Inside a sample changer's arm, a motor-driven screw lifts the vial gripper by 40 mm. We need the slider that links them.

Datum, in mm: x and y from the screw's axis; z from the slider's upper stop.

- Screw Tr4×2 with a bought square nut, 7 × 7 × 5. The nut must take no side load.
- Fixed 3 mm guide rods at (6.8, 11.2) and (−6.5, −10.5).
- Lower stops: z = −49 round the screw, −59.5 round the first rod.
- Motor: 20 across, on the screw's axis, from z = −51.5 down. Whatever runs down the first rod must pass beside it.
- Gripper: a recess with its floor at x = −14.1, y = −8.8 to 1.8, 9 high, its middle at z = −4.5 in the top position; 2.4 holes at y = −6.5 and −0.5. The link passes a cover slot, y = −9.5 to 3.5.
- Home sensor: slot from x = 5.5 outward, y = 0.5 to 3.5, at z = −5.
- A 1.2 sensor lead crosses at y = −6.5.

The drive pushes with 16 N at most. It runs dry. 3,000 a year.

Acetal slides on steel without oil, and moulding gives guides, nut pocket and neck in one piece.

One rod guides and the other only stops rotation, so small errors in their spacing cannot jam the lift. The first runs in a sleeve 19.5 mm long, reamed to 3.03 mm. At a friction of 0.2, such a sleeve binds if pushed more than 19.5 / (2 × 0.2) = 49 mm off its rod, and the screw is only 13 mm away. The second rod runs in an open fork, 3.08 mm wide.

The nut floats in a pocket with 0.15 mm a side, so a screw slightly out of line does not push on the guides. Up and down it has only 0.05 mm a side, which keeps the height within about 0.1 mm.

The body is 9 mm high. Body and sleeve therefore both reach their lower stops after 40 mm. The neck is split into two bars, each with a screw pilot, to avoid a thick lump. Together they are 10.5 mm wide and 8.9 mm high, 0.1 mm less each way than the gripper's recess. At the recess's own 10.6 × 9 mm, the scatter of moulding would leave some pairs too tight to seat. A 1.6 mm flag enters the home sensor, and a slot on top grips the lead.

The part in OpenSCAD (millimetres):

```openscad
// Carriage: the slider. z = 0 is the middle of its body, 4.5 below the brief's datum in the top position.

$fn = 96;

SENSOR_W = 9;
WEB_REAR = -2.5;
LIFT_X = -67.5;
LEAD_D = 4;
NUT_W = 7;
NUT_H = 5;
CARRIAGE_H = 9;
SLEEVE_D = 5.8;
SLEEVE_L = 19.5;
GUIDE_D = 3;
GUIDES = [[6.8, 11.2], [-6.5, -10.5]];
GRIP_X = -89.5;
BACK_OUT = 8.9;
NECK_BAR = 4.6;
NECK_KEY = 1;
NECK_FIT = 0.05;  // the neck's play in the gripper's recess, a side
NECK_SCREWS = [-6.5, -0.5];  // y
LEAD_OUT = NECK_SCREWS[0];
SENSOR_LEAD = 1.2;  // the slot on top grips this lead, of which 45 hangs free inside the arm
PILOT = 1.8;

NECK_X = GRIP_X + BACK_OUT - NECK_KEY - LIFT_X;
GUIDE_BORE = GUIDE_D + 0.03;
NECK_Y = [NECK_SCREWS[0] - NECK_BAR / 2, NECK_SCREWS[1] + NECK_BAR / 2];

DRAFT = 0.5;
half = CARRIAGE_H / 2;
sleeve = GUIDES[0];
fork = GUIDES[1];
flag_y = WEB_REAR + SENSOR_W / 2;
away = atan2(fork[1] - sleeve[1], fork[0] - sleeve[0]);
eps = 0.01;
film = 0.001;

module rect(u0, u1, v0, v1) {
    translate([u0, v0]) square([u1 - u0, v1 - v0]);
}

// Extrudes each convex outline from z = 0 down to low and up to high; the sides lean in by DRAFT.
module pad(low = -half, high = half) {
    for (i = [0:$children - 1])
        hull() {
            translate([0, 0, -film / 2]) linear_extrude(film) children(i);
            for (z = [low, high])
                translate([0, 0, z > 0 ? z - film : z])
                    linear_extrude(film)
                        offset(delta = -abs(z) * tan(DRAFT)) children(i);
        }
}

module body() {
    pad() {
        rect(-5, 5, -4.5, 5);
        rect(-7, -3.7, NECK_Y[0], NECK_Y[1]);
        translate(fork) circle(d = GUIDE_D + 3.1);
        // arm to the sleeve, in two overlapping parts
        polygon([[2.4, 4], [5, 4], [5, 9], [4, 10.3], [2.4, 8.6]]);
        polygon([[3.6, 6.1], [7.8, 10], [5.6, 12], [2.4, 8.6]]);
        rect(4, 9, flag_y - 0.8, flag_y + 0.8);  // home flag
    }
    for (y = NECK_SCREWS)
        pad(NECK_FIT - half, half - NECK_FIT)
            rect(NECK_X, -5, y - NECK_BAR / 2 + NECK_FIT, y + NECK_BAR / 2 - NECK_FIT);
}

// Open slot for the second rod, widening towards both ends.
module fork_slot() {
    r = (GUIDE_D + 0.08) / 2;
    h = half + 2 * eps;
    for (side = [0, 1])
        mirror([0, 0, side])
            translate([fork[0], fork[1], -eps])
                rotate(away)
                    hull()
                        for (x = [2 - 2.4, 2 + 2.4])
                            translate([x, 0, 0])
                                cylinder(h = h, r1 = r, r2 = r + h * tan(DRAFT));
}

module neck_pins() {
    r = (PILOT + 0.05) / 2;
    h = 8.8 + eps;
    for (y = NECK_SCREWS)
        translate([NECK_X - eps, y, 0])
            rotate([90, 0, 90])
                cylinder(h = h, r1 = r + eps * tan(DRAFT), r2 = r - 8.8 * tan(DRAFT));
}

// The nut floats in it, so that only the rods guide.
module nut_pocket() {
    side = NUT_W / 2 + 0.15;
    high = NUT_H / 2 + 0.05;
    length = side + 30;
    grow = length * tan(DRAFT);
    translate([0, side, 0])
        rotate([90, 0, 0])
            linear_extrude(length, scale = [1 + grow / side, 1 + grow / high])
                square([2 * side, 2 * high], center = true);
}

difference() {
    union() {
        difference() {
            body();
            fork_slot();
        }
        pad(half - SLEEVE_L, half) translate(sleeve) circle(d = SLEEVE_D);
    }
    cylinder(h = CARRIAGE_H + 2 * eps, d = LEAD_D + 1, center = true);
    translate([0, 0, half - 1.8])
        linear_extrude(1.8 + eps)
            rect(NECK_X - eps, -3, LEAD_OUT - SENSOR_LEAD / 2, LEAD_OUT + SENSOR_LEAD / 2);
    neck_pins();
    nut_pocket();
    translate([sleeve[0], sleeve[1], -SLEEVE_L])
        cylinder(h = SLEEVE_L + CARRIAGE_H, d = GUIDE_BORE);
}
```
